Dial for the cutting height on a robotic mower's console, under a flap. Heights count from the console's face.
- Spindle: 8 mm with one flat, 7 mm across it, from 8 to 18 mm up. Its end has an M4 thread. Below the flat, a collar on the console stands round it, 14 mm across and 7.7 mm high.
- Nine settings, 36° apart, must be felt and read. The scale's ticks start 31 mm from the axis.
- A spring strip, 8 mm wide, pushes up from the console 24 mm from the axis. At a setting its crest stands 4.6 mm up, and it can be pressed lower. At the middle setting the spindle's flat faces the strip, and the scale's middle tick lies opposite.
- Two ribs on the console, 3 mm high and 21 to 28 mm from the axis, must end the turn at 147° each way.
- Turning takes up to 1 Nm.
- The flap leaves 40 mm of height.
- Rain can reach it while the flap is open; 40,000 a year.

At 1 Nm the fingers need a fair radius, so the grip has twelve soft lobes, about 49 mm across. That makes 40 N at the rim, shared between thumb and fingers. It is moulded in ASA, which stands sun and rain, and is hollow under a 2.2 mm top.

One pointer does two jobs. It reaches out to 30 mm, just short of the ticks, and hangs down to 0.6 mm above the console, so it also meets the two ribs. The flange beside it runs 4 mm up and passes over them.

The underside of the flange has nine notches, 0.7 mm deep and 36° apart, for the spring strip. A central boss fits the spindle's flat over its full 10 mm, with slight draft. The M4 screw sits in a recess in the top.

CAD program (CadQuery, mm):

```python
"""Height dial. The console's face is at z = 200."""

import math
import cadquery as cq

DRAFT = math.tan(math.radians(1))
FINE_ANGLE = 0.6
FINE_DRAFT = math.tan(math.radians(FINE_ANGLE))  # ribs, bosses and hidden walls
WALL = 2.5
CONSOLE_TOP = 200
CUT_TRAVEL = 20
SCREW_TOP = 218
SCREW_FLAT = 208
HEIGHT_STEP = 5
STEP_ANGLE = 36
HEIGHT_STEPS = range(-CUT_TRAVEL // HEIGHT_STEP, CUT_TRAVEL // HEIGHT_STEP + 1)
DIAL_R = 25
DIAL_BOTTOM = 204
DIAL_TOP = 224
POINTER_T = 3


def polar(r, degrees):
    return r * math.cos(math.radians(degrees)), r * math.sin(math.radians(degrees))


def lobed(count, crest, valley, radius, z, inset=0.0):
    """The outline of a hand grip with that many lobes, moved inward by inset."""
    x, y = polar(valley, 180 / count)
    crest_turn = math.degrees(math.atan2(crest - x, y))
    valley_turn = crest_turn - 180 / count
    wire = cq.Workplane("XY", origin=(0, 0, z))
    for k in range(2 * count):
        angle = 180 * k / count
        if k % 2:
            centre = valley + radius / math.cos(math.radians(valley_turn))
            r, turn = -(radius + inset), -valley_turn
        else:
            centre = crest - radius / math.cos(math.radians(crest_turn))
            r, turn = radius - inset, crest_turn
        cx, cy = polar(centre, angle)
        start, middle, end = [
            (cx + dx, cy + dy)
            for dx, dy in (polar(r, angle + t) for t in (-turn, 0, turn))
        ]
        wire = wire.lineTo(*start) if k else wire.moveTo(*start)
        wire = wire.threePointArc(middle, end)
    return wire.close().val()


def grip(z0, z1, inset=0.0):
    """The grip's outline at z0, narrowing toward z1 by its draft."""
    wires = [
        lobed(12, DIAL_R + 0.8, DIAL_R - 3, 4, z, inset + (z - z0) * DRAFT)
        for z in (z0, z1)
    ]
    return cq.Workplane(obj=cq.Solid.makeLoft(wires, True))


def turned(*points):
    """A profile (r, z) revolved about the dial's axis."""
    return cq.Workplane("XZ").polyline(points).close().revolve(360, (0, 0, 0), (0, 1, 0))


DIAL_PARTING = DIAL_BOTTOM + 0.8
POINTER = [
    (-DIAL_R - 5, -0.3),
    (-DIAL_R - 3, -POINTER_T / 2),
    (2 - DIAL_R, -POINTER_T / 2),
    (2 - DIAL_R, POINTER_T / 2),
    (-DIAL_R - 3, POINTER_T / 2),
    (-DIAL_R - 5, 0.3),
]

skirt = cq.Workplane("XY", origin=(0, 0, DIAL_BOTTOM)).circle(DIAL_R + 1.5).extrude(2)
dial = grip(DIAL_BOTTOM, DIAL_TOP).union(skirt)
dial = dial.cut(grip(DIAL_BOTTOM, DIAL_TOP - 2.2, 2.2))

boss_top = DIAL_TOP - 1
dial = dial.union(
    turned(
        (0, SCREW_FLAT),
        (6.5, SCREW_FLAT),
        (6.5 + (boss_top - SCREW_FLAT) * FINE_DRAFT, boss_top),
        (0, boss_top),
    )
)
for z in (CONSOLE_TOP + 0.6, DIAL_BOTTOM + 3):
    dial = dial.union(
        cq.Workplane("XY", origin=(0, 0, DIAL_PARTING))
        .polyline(POINTER)
        .close()
        .extrude(z - DIAL_PARTING, taper=FINE_ANGLE)
    )

# A round bore with one flat that faces x; it widens toward its mouth
bore_r = 8.05 / 2
flat = 7.05 - bore_r
widening = (SCREW_TOP - SCREW_FLAT) * FINE_DRAFT
flatted = turned(
    (0, SCREW_FLAT), (bore_r + widening, SCREW_FLAT), (bore_r, SCREW_TOP), (0, SCREW_TOP)
).intersect(
    cq.Workplane("XZ")
    .polyline([
        (-8.05, SCREW_FLAT),
        (flat + widening, SCREW_FLAT),
        (flat, SCREW_TOP),
        (-8.05, SCREW_TOP),
    ])
    .close()
    .extrude(8.05, both=True)
)
screw_hole = turned(
    (0, SCREW_TOP),
    (2.2, SCREW_TOP),
    (2.2, SCREW_TOP + WALL),
    (4.4, SCREW_TOP + WALL),
    (4.4 + (DIAL_TOP - SCREW_TOP - WALL) * FINE_DRAFT, DIAL_TOP),
    (0, DIAL_TOP),
)
dial = dial.cut(flatted).cut(screw_hole)

# notches for the detent
notch = (
    cq.Workplane("YZ", origin=(19, 0, DIAL_BOTTOM - 0.3))
    .polyline([(-5.5, 0), (5.5, 0), (4.2, 1), (-4.2, 1)])
    .close()
    .extrude(11)
)
for k in HEIGHT_STEPS:
    dial = dial.cut(notch.rotate((0, 0, 0), (0, 0, 1), k * STEP_ANGLE))

result = dial
```
